This is the front half of the skin over a robot's lower column, seen and touched by guests. 60 a year, indoors; our printer takes 380 mm.

Measure from the ankle axis, along x, with y back and z up. The rear half meets it at y 0. Its three 2.9 mm tapping screws come from behind at x 28, z 100; x 28, z 318; and x -42, z 318, and reach 10 past the joint. The cover below ends at z 80, about 113 wide and 58 deep in front. A cap 120 wide starts at z 457.3.

Inside are a frame from x -32 to 6, reaching y -36, and a knee drive of radius 67.5 about the axis at z 395. With its ring in the frame, the drive spans x -32 to 55, where its edge is bevelled 2. The drive's 100 mm barrel comes out on the -x side and an 86 mm boss on the +x side. The thigh's prongs swing past at x ±63.

It carries no load but knocks.

The skin is curved both ways and only 60 are needed, so it is sintered in PA12 powder and painted, with no mould. The wall is 2.5.

It starts at z 80.3, which leaves a 0.3 seam to the cover below, and ends at 457. That makes it 377 long, just inside the printer.

In front it swells to 80 at the knee, so the inside clears the drive by 10 in the middle. Toward the +x side the section rounds off, and there it clears the drive's bevelled edge by less than 1. That edge and the cover both stand still on the frame, so nothing rubs. In between it draws in to 54, still well clear of the frame. At the knee it is 61 to each side, 2 short of the swinging prongs. A 102 opening on the knee axis, half of it in this cover, clears the barrel by 1 and the boss by more.

Three bosses of 8.8 diameter run from the front wall to the joint, with 2.3 pilot holes 11 deep for the tapping screws. They lie beside the frame, and the upper two end 5 or more below the drive. With the screws driven from behind, the front shows none.

The part in CadQuery (millimetres):

```python
"""Shank cover front."""

import math
import cadquery as cq

SHANK = 395
WALL = 2.5
SHANK_ROWS = [(-62, 61, -50, 50, 7.5), (-45, 61, -66, 66, 7.5), (-22, 61, -77, 77, 7.5), (0, 61, -80, 80, 7.5), (25, 61, -77, 77, 7.5), (55, 60, -66, 66, 7), (85, 56, -57, 57, 6),
              (125, 53, -54, 54, 5), (220, 56, -61, 60, 5), (315, 60, -74, 72, 6.5), (370, 61, -80, 79, 7.5), (395, 61, -80, 80, 7.5), (417, 61, -77, 77, 7.5), (440, 61, -66, 66, 7.5), (457, 61, -50, 50, 7.5)]


def section(z, half, front, back, n, mid):
    """The outline of a skin at height z, widest at y = mid."""
    fine, spans = [], 16
    for k in range(401):
        t = k * math.pi / 400
        deep = front - mid if k < 200 else back - mid
        reach = (math.sin(t) ** n + abs(math.cos(t)) ** n) ** (-1 / n) if 0 < k < 400 else 1
        fine.append(cq.Vector(half * reach * math.sin(t) * (k < 400), mid + deep * reach * abs(math.cos(t)), z))
    run = [0]
    for a, b in zip(fine, fine[1:]):
        run.append(run[-1] + (b - a).Length)
    step = run[-1] / spans
    points = [fine[0]]
    for k in range(1, spans):
        s = run[-1] * k / spans
        i = sum(r <= s for r in run) - 1
        points.append(fine[i] + (fine[i + 1] - fine[i]) * ((s - run[i]) / (run[i + 1] - run[i])))
    points.append(fine[-1])
    return cq.Wire.assembleEdges([
        cq.Edge.makeSpline(
            [cq.Vector(s * p.x, p.y, z) for p in points],
            tangents=[cq.Vector(s * step, 0, 0), cq.Vector(-s * step, 0, 0)],
            parameters=list(range(spans + 1)),
            scale=False,
        )
        for s in (1, -1)
    ])


def even(rows, count):
    """Rows at even steps, on curves that pass through the given ones and never overshoot them."""
    steps = [math.hypot(b[0] - a[0], max(abs(v - u) for u, v in zip(a[1:4], b[1:4]))) for a, b in zip(rows, rows[1:])]
    rates = [[(v - u) / h for u, v in zip(a, b)] for a, b, h in zip(rows, rows[1:], steps)]
    slopes = [rates[0], *([2 * p * q / (p + q) if p * q > 0 else 0 for p, q in zip(a, b)] for a, b in zip(rates, rates[1:])), rates[-1]]
    out = []
    for i in range(count):
        s, k = i * sum(steps) / (count - 1), 0
        while k < len(steps) - 1 and s > steps[k]:
            s, k = s - steps[k], k + 1
        t, h = s / steps[k], steps[k]
        out.append([(1 + 2 * t) * (1 - t) ** 2 * a + t * (1 - t) ** 2 * h * p + t * t * (3 - 2 * t) * b + t * t * (t - 1) * h * q for a, b, p, q in zip(rows[k], rows[k + 1], slopes[k], slopes[k + 1])])
    return out


def inset(rows, wall):
    """The rows one wall further in. The ends run 1 mm past the skin."""
    out = []
    for k, row in enumerate(rows):
        a, b = rows[max(k - 1, 0)], rows[min(k + 1, len(rows) - 1)]
        leans = [math.atan2(way * (b[i] - a[i]), b[0] - a[0]) for i, way in ((1, 1), (2, -1), (3, 1))]
        lift = wall * math.sin(max(leans, key=abs)) ** 3
        if k in (0, len(rows) - 1):
            lift = 1 if k else -1
        half, front, back = ((wall - lift * math.sin(t)) / math.cos(t) for t in leans)
        out.append([row[0] + lift, row[1] - half, row[2] + front, row[3] - back, *row[4:]])
    return out


def body(rows, wall=0, count=14):
    """A smooth solid along z through rows; with wall, the room inside it."""
    rows = even([(*r, (r[2] + r[3]) / 2) for r in rows], count)
    loft = cq.Solid.makeLoft([section(*r) for r in (inset(rows, wall) if wall else rows)])
    return cq.Workplane(obj=loft)


FAR = 500
COUNTERBORE = 6.2
PILOT = 2.3
PILOT_DEPTH = 11
SHANK_SEAM = 80
TIES = [(28, 100), (28, 318), (-42, 318)]

# Takes the screw bosses out of the room inside a skin.
bosses = cq.Workplane("XZ").pushPoints(TIES).circle((COUNTERBORE + 2.6) / 2).extrude(FAR, both=True)
room = body(SHANK_ROWS, WALL, count=30).cut(bosses)
shell = body(SHANK_ROWS, count=30).cut(room)

# pilot holes for tapping screws
pilots = cq.Workplane("XZ").pushPoints(TIES).circle(PILOT / 2).extrude(PILOT_DEPTH)
knee = cq.Workplane("YZ", origin=(0, 0, SHANK)).circle(102 / 2).extrude(FAR, both=True)
front = (
    cq.Workplane("XY")
    .box(2 * FAR, FAR, FAR - SHANK_SEAM - 0.3, centered=(True, False, False))
    .translate((0, -FAR, SHANK_SEAM + 0.3))
)

result = shell.cut(knee).intersect(front).cut(pilots)
```
